Design the block on a robot's forearm about which the hand bends. Origin: where forearm axis x (forward) and bending axis y (left) cross; z up.

Behind, at x −82: forearm face with a 54.96 × 5.9 mm spigot, an O-ring of 56 mm bore round it; four M10 at y ±11, z ±36.5; two 8 mm pins at y ±38.5. Two 55 × 13 mm bearings and a 2 mm shim follow the spigot, then a 51 mm mitre gear and, on a shaft through it, a 32 mm one.

Right, at y −43: reducer with a 57.96 × 4 mm spigot, a 51 mm mitre gear on its shaft and an O-ring of 92 mm bore in its face; nine M8 on 78 mm, at 0°, 120°, 240° and 25° either side of each, from x to z; 8 mm pin at −60° on that circle.

Left, at y 37: bearing trunnion with a 33.96 mm pilot and a 32 mm mitre gear on its shaft; four M5 on 46 mm at 45°; O-ring of 56 mm bore.

The hand leaves 114 mm across y. Braking: 690 N m behind, 860 N m right. IP67; 1,500 a year.

Two shafts cross here, so the piece is mostly rooms for gears with joints on three sides. That is a job for a cored sand casting, in A356 because it hangs at the end of the arm.

The body is a short drum, about 105 mm across and 80 mm wide, with a 94 mm neck toward the forearm. The neck's 55 mm bore is 34 mm deep. Spigot, bearings and shim fill 33.9 mm of it, so the joint faces clamp and not the bearings.

The four M10 run back from notches in front, where a driver reaches them. At 34 kN each they hold 4 × 34,000 × 0.15 × 0.038 = 775 N m by friction, above the 690 N m asked. The two pins behind enter slots, since the spigot already centres. The reducer's pin has a slot too: beside a spigot with 0.04 mm of play, a round hole would take it only if both pieces placed it within about 0.02 mm. The slot is 8.04 mm wide with 1 mm of room each way toward the bending axis, and the pin is pressed into the reducer.

The trunnion's O-ring lies in a groove in the left face, outside its screws. A plugged port in the front lets old grease out.

The model, in FreeCAD:

```python
"""Wrist housing."""

import math

import FreeCAD as App
import Part
from FreeCAD import Vector


def turned(degrees):
    return App.Placement(Vector(0, 0, 0), App.Rotation(Vector(1, 0, 0), degrees))


DOWN, LEFT = turned(180), turned(-90)
AHEAD = App.Placement(Vector(0, 0, 0), App.Rotation(Vector(0, 1, 0), Vector(0, 0, 1), Vector(1, 0, 0), "XYZ"))
PITCH = {3: 0.5, 4: 0.7, 5: 0.8, 6: 1, 8: 1.25, 10: 1.5, 12: 1.75, 16: 2, 20: 2.5}
TAP_DRILL = {3: 2.5, 4: 3.3, 5: 4.2, 6: 5, 8: 6.8, 10: 8.5, 12: 10.2, 16: 14}
CLEARANCE = {3: 3.4, 4: 4.5, 5: 5.5, 6: 6.6, 8: 9, 10: 11, 12: 13.5, 16: 17.5, 20: 22}
DRILL_POINT = 140
JIG_POINT = 118
LEAD_IN = 0.6
PILOT_PLAY = 0.04
DOWEL_FLOAT = 1  # a dowel has this much room to each end of its slot
STOCK = 4
FACING_RADIUS = 10


def sin(degrees):
    return math.sin(math.radians(degrees))


def cos(degrees):
    return math.cos(math.radians(degrees))


def tan(degrees):
    return math.tan(math.radians(degrees))


def polar(radius, degrees):
    return radius * cos(degrees), radius * sin(degrees)


def circle_of(count, diameter, first=0, step=None):
    return tuple(polar(diameter / 2, first + k * (step or 360 / count)) for k in range(count))


def corners(width, height):
    return tuple((x * width / 2, y * height / 2) for x, y in ((1, 1), (-1, 1), (-1, -1), (1, -1)))


def shift(x, y, z=0):
    return App.Placement(Vector(x, y, z), App.Rotation())


def lift(z):
    return shift(0, 0, z)


def spin(degrees):
    return App.Placement(Vector(0, 0, 0), App.Rotation(Vector(0, 0, 1), degrees))


CENTRE = ((0, 0),)


def land(place, d, inner=0, stock=2 * STOCK):
    """A machined round face; the metal is taken off up to stock above it, outside the diameter inner."""
    return revolved(((inner / 2, 0), (d / 2, 0), (d / 2, stock), (inner / 2, stock)), place)


def flat(place, width, height, stock=2 * STOCK):
    """A machined rectangular face."""
    block = Part.makeBox(width, height, stock, Vector(-width / 2, -height / 2, 0))
    upright = [e for e in block.Edges if e.BoundBox.ZLength > stock / 2]
    return block.makeFillet(FACING_RADIUS, upright).transformed(place.toMatrix())


def bore(place, d, depth, fit=True):
    """A bore from a face. A fit has a lead-in."""
    r = d / 2
    mouth = ((r + LEAD_IN, 0), (r, -LEAD_IN)) if fit else ((r, 0),)
    return revolved(((0, 0), *mouth, (r, -depth), (0, -depth)), place)


def hole(place, d, depth, point=DRILL_POINT):
    """A drilled hole, from place down."""
    return revolved(((0, 0), (d / 2, 0), (d / 2, -depth), (0, -depth - point_of(d, point))), place)


def dowel_slot(place, d, length):
    """Takes a dowel that stands beside a pilot. It runs along x, toward the pilot's axis, so that the pilot centres and the dowel only clocks"""
    r, deep = (d + PILOT_PLAY) / 2, length / 2 + 1
    half = ((r + LEAD_IN, 0), (r, -LEAD_IN), (r, -deep))
    across = (*half, *((-y, z) for y, z in reversed(half)))
    middle = polygon([Vector(-DOWEL_FLOAT, y, z) for y, z in across]).extrude(Vector(2 * DOWEL_FLOAT, 0, 0))
    section = polygon([Vector(-DOWEL_FLOAT, y, z) for y, z in ((0, 0), *half, (0, -deep))])
    end = section.revolve(Vector(-DOWEL_FLOAT, 0, 0), Vector(0, 0, 1), 180)
    other_end = end.rotated(Vector(0, 0, 0), Vector(0, 0, 1), 180)
    return middle.multiFuse([end, other_end]).removeSplitter().transformed(place.toMatrix())


class Bolts:
    """Screws of one joint. place is on the tapped piece's face, z toward the heads; grip runs from there to the heads."""

    def __init__(self, place, spots, size, length, grip, through=0):
        self.place, self.spots, self.size = place, spots, size
        self.length, self.grip = length, grip
        self.through = through  # the tapped hole opens into a room this deep

    def on(self, frame):
        return Bolts(frame * self.place, self.spots, self.size, self.length, self.grip, self.through)

    @property
    def pitch(self):
        return PITCH[self.size]

    @property
    def thread(self):
        return math.ceil(self.length - self.grip + 2 * self.pitch)

    @property
    def drilled(self):
        return self.through or math.ceil(self.thread + 2 * self.pitch)


def radial(axis, angle, radius, z):
    """A place on a cylinder about the z axis of axis, facing outward."""
    return axis * spin(angle) * shift(radius, 0, z) * AHEAD


def zero_hole(axis, angle, radius, z):
    """A reamed hole on one side of a joint. At the joint's zero a gauge with two pins goes into both sides, and the encoder is set."""
    return hole(radial(axis, angle, radius, z), 5, 8, JIG_POINT)


SEAL_WASHER = (8.2, 12, 1)
PORT_FACE_D = 16
DRAIN = dict(spots=CENTRE, size=8, length=10, grip=SEAL_WASHER[2])
CORD, FACE_GROOVE = 2, (3.3, 1.5)  # cord of the O-rings; width and depth of a groove or recess in a face
R_DOWEL = (8, 20)  # diameter and length
NECK_BEARING = (30, 55, 13)
TUBE_MITRE_BACK = 48
WRIST_JOINT = 82
HOUSING_D, NEAR_SIDE, FAR_SIDE, NECK_D, CARRIER_PILOT_D, GEAR_WELL_D, CARTRIDGE_D = 104, 43, 37, 94, 58, 54, 34
WRIST_WASHER = (10.5, 18, 1.6)
WRIST_BOLTS = Bolts(AHEAD * lift(-WRIST_JOINT), corners(22, 73), 10, 120, 100)  # at 34 kN each they hold 775 N m by friction, against the 690 of braking behind
WRIST_SEAT = WRIST_BOLTS.place * lift(WRIST_BOLTS.grip - WRIST_WASHER[2])
WRIST_NOTCHES = tuple(flat(WRIST_SEAT * shift(0, side * (WRIST_BOLTS.spots[0][1] + 10)), 42, 40, 30) for side in (1, -1))  # each seats two washers
WRIST_DOWELS = tuple(AHEAD * shift(side * 38.5, 0, -WRIST_JOINT) for side in (1, -1))
B_OUTLET = Bolts(AHEAD * lift(43), through=17, **DRAIN)
B_REDUCER = LEFT * lift(-NEAR_SIDE)
B_CARRIER_BOLTS = Bolts(DOWN, tuple(spot for middle in (0, 120, 240) for spot in circle_of(3, 78, middle - 25, 25)), 8, 55, 39)  # they hold 1260 N m by friction, against the brake's 860
B_DOWEL = spin(60) * shift(39, 0)  # pressed into the reducer; x points away from the bending axis, for the slot
TRUNNION_RING = 56
B_ZERO = (LEFT, -90, HOUSING_D / 2 + 0.5, 27)
TRUNNION_BOLTS = Bolts(lift(FAR_SIDE), circle_of(4, 46, 45), 5, 25, 16)


def polygon(points):
    return Part.Face(Part.makePolygon([*points, points[0]]))


def revolved(points, place):
    """Revolves (radius, z) about the z axis of place."""
    section = polygon([Vector(r, 0, z) for r, z in points])
    return section.revolve(Vector(0, 0, 0), Vector(0, 0, 1), 360).transformed(place.toMatrix())


def sink(points, place, spots):
    """One hole of that half section at each spot."""
    return Part.makeCompound([revolved(points, place * shift(x, y)) for x, y in spots])


def point_of(d, angle=DRILL_POINT):
    return d / 2 / tan(angle / 2)


def tapped(bolts):
    r, core = bolts.size / 2, TAP_DRILL[bolts.size] / 2
    return sink(((0, 0), (r, 0), (r, -bolts.thread), (core, -bolts.thread), (core, -bolts.drilled), (0, -bolts.drilled - point_of(2 * core))), bolts.place, bolts.spots)


def cleared(bolts):
    r = CLEARANCE[bolts.size] / 2
    return sink(((0, 0), (r, 0), (r, bolts.grip), (0, bolts.grip)), bolts.place, bolts.spots)


def ring_recess(place, d, depth):
    """A pilot bore with a recess at its mouth for an O-ring of bore d + 1."""
    wide, deep = FACE_GROOVE
    return bore(place, d + 2 * wide, deep, False), bore(place * lift(-deep), d, depth - deep)


def face_groove(place, inside):
    wide, deep = FACE_GROOVE
    return land(place * lift(-deep), inside + CORD + wide, inside + CORD - wide, deep)


def wrist_skin():
    r, near, far = HOUSING_D / 2, NEAR_SIDE + 3, FAR_SIDE + 3
    housing = revolved(((0, -near), (r - 0.5, -near), (r + 0.8, 0), (r - 0.5, far), (0, far)), LEFT)
    neck = revolved(((0, -WRIST_JOINT - 5), (NECK_D / 2, -WRIST_JOINT - 5), (NECK_D / 2, -18), (0, -14)), AHEAD)
    return housing.fuse(neck).removeSplitter()


def wrist_room():
    across = revolved(((0, -NEAR_SIDE - 6), (24, -NEAR_SIDE - 6), (24, 14), (13, 14), (13, FAR_SIDE + 6), (0, FAR_SIDE + 6)), LEFT)
    along = revolved(((0, -WRIST_JOINT - 9), (22, -WRIST_JOINT - 9), (22, -16), (0, -16)), AHEAD)
    return across.fuse(along).removeSplitter()


WRIST_BACK, WRIST_FAR = AHEAD * lift(-WRIST_JOINT) * DOWN, LEFT * lift(FAR_SIDE)
WRIST_CUTS = (
    land(WRIST_BACK, 104, 36),
    *ring_recess(WRIST_BACK, NECK_BEARING[1], WRIST_JOINT - TUBE_MITRE_BACK),
    bore(AHEAD * lift(-TUBE_MITRE_BACK) * DOWN, 52, 36, False),
    *(dowel_slot(place * DOWN, *R_DOWEL) for place in WRIST_DOWELS),
    *WRIST_NOTCHES,
    bore(B_OUTLET.place * lift(11), PORT_FACE_D, 11, False),
    tapped(B_OUTLET),
    land(B_REDUCER * DOWN, 110, 40),
    bore(B_REDUCER * DOWN, CARRIER_PILOT_D, 5),
    bore(B_REDUCER * lift(5) * DOWN, GEAR_WELL_D, NEAR_SIDE + 13, False),
    tapped(B_CARRIER_BOLTS.on(B_REDUCER)),
    dowel_slot(B_REDUCER * B_DOWEL * DOWN, *R_DOWEL),
    land(WRIST_FAR, 110, 18, 12),
    face_groove(WRIST_FAR, TRUNNION_RING),
    bore(WRIST_FAR, CARTRIDGE_D, 20),
    tapped(TRUNNION_BOLTS.on(LEFT)),
)

piece = wrist_skin().cut(wrist_room())
for cut in (*WRIST_CUTS, zero_hole(*B_ZERO), cleared(WRIST_BOLTS)):
    piece = piece.cut(cut)

result = piece.removeSplitter()
Part.show(result)
```
